A telescopic column needs a bearing between its 30 mm polished inner tube and the outer tube, whose end is bored to 34.5 mm and is 38 mm outside. The outer tube's end face is the datum. A collar fits over it and leaves a 3 mm high gap above that face. Two brass clamp shoes, 20 mm square and 2 mm thick, must reach the inner tube from opposite sides, centred 28 mm below the datum. A 7 mm index pin must pass 10 mm below it, 55 degrees round from one shoe; left and right columns are mirror images and should share one part. The inner tube must be stopped from pulling out when the 20 mm long bush on its foot rises to 104 mm below the datum. A hand load can bring a 180 N m moment. 160 a year.

The inner tube slides dry and must not be scratched, so the bearing is acetal, turned from tube.

The body is 34.4 mm outside and 30.2 mm inside, which leaves a 2.1 mm wall. It reaches 104 mm down, and its lower end is the pull-out stop. A 3 mm flange, 38 mm across, rests on the outer tube and is trapped under the collar. With the column fully out, the moment works on a lever of about 110 mm to the foot bush, so 1,640 N press on the upper end. Over 30 x 20 mm that is 2.7 MPa, which acetal bears.

Two windows, 20.2 mm square, let the shoes through. Their corners are relieved, because a cutter leaves a radius and the shoes are square. Two 9 mm pin holes, one for each hand of column, make one bush serve both.

CAD program (FreeCAD, mm):

```python
"""Guide bush. z = 0 is the floor; the datum, the outer tube's end face, lies at z = 754 (LOWER_TOP)."""

import math
import FreeCAD as App
import Part
from FreeCAD import Vector

CLEAR = {2: 2.4, 3: 3.4, 4: 4.5, 5: 5.5, 6: 6.6, 8: 9, 10: 11, 12: 13.5}  # ISO 273 medium
LEAD = 0.5
LOWER_D = 38
LOWER_TOP = 754
WING_Z = 726
UPPER_D = 30
UPPER_LOW = 585
HEIGHT_UP = 45
SLIDE_BUSH_L, BUSH_FLANGE, BUSH_SEAT = 20, 3, 34.5  # the tubes are bored for their bushes
SHOE_W = 20
SHOE_H = 20
SHOE_RELIEF = 4
SHOE_WINDOW = (SHOE_W + 0.2, SHOE_H + 0.2)
PIN_Z = 744
PIN_TURN = 35
Z = Vector(0, 0, 1)


def half(*corners):
    """The half section (radius, z) of a round piece."""
    points = [Vector(x, 0, z) for x, z in corners]
    return Part.Face(Part.makePolygon(points + points[:1]))


def polar(r, angle, about=(0, 0)):
    return (about[0] + r * math.cos(math.radians(angle)), about[1] + r * math.sin(math.radians(angle)))


PIN_WAY = Vector(*polar(1, PIN_TURN), 0)  # on the left column
PIN_WAYS = (PIN_WAY, Vector(-PIN_WAY.x, PIN_WAY.y, 0))  # in a piece that serves either column
BUSH_LOW = UPPER_LOW + SLIDE_BUSH_L + HEIGHT_UP  # the slide bush stops under it

bore, r, top = UPPER_D / 2 + 0.1, BUSH_SEAT / 2 - 0.05, LOWER_TOP + BUSH_FLANGE
bush = half(
    (bore, BUSH_LOW),
    (r - LEAD, BUSH_LOW),
    (r, BUSH_LOW + LEAD),
    (r, LOWER_TOP),
    (LOWER_D / 2, LOWER_TOP),
    (LOWER_D / 2, top),
    (bore + LEAD, top),
    (bore, top - LEAD),
).revolve(Vector(0, 0, 0), Z, 360)

# windows for the clamp shoes, with relieved corners
w, h, relief = SHOE_WINDOW[0] / 2, SHOE_WINDOW[1] / 2, SHOE_RELIEF / 2


def p(x, z):
    return Vector(x, -LOWER_D, WING_Z + z)


window = Part.Wire([
    Part.LineSegment(p(-w, h), p(w, h)).toShape(),
    Part.Arc(p(w, h), p(w + relief, h - relief), p(w, h - 2 * relief)).toShape(),
    Part.LineSegment(p(w, h - 2 * relief), p(w, -h + 2 * relief)).toShape(),
    Part.Arc(p(w, -h + 2 * relief), p(w + relief, -h + relief), p(w, -h)).toShape(),
    Part.LineSegment(p(w, -h), p(-w, -h)).toShape(),
    Part.Arc(p(-w, -h), p(-w - relief, -h + relief), p(-w, -h + 2 * relief)).toShape(),
    Part.LineSegment(p(-w, -h + 2 * relief), p(-w, h - 2 * relief)).toShape(),
    Part.Arc(p(-w, h - 2 * relief), p(-w - relief, h - relief), p(-w, h)).toShape(),
])
bush = bush.cut(Part.Face(window).extrude(Vector(0, 2 * LOWER_D, 0)))

for way in PIN_WAYS:
    bush = bush.cut(Part.makeCylinder(CLEAR[8] / 2, LOWER_D, Vector(0, 0, PIN_Z), way))

result = bush
Part.show(result)
```
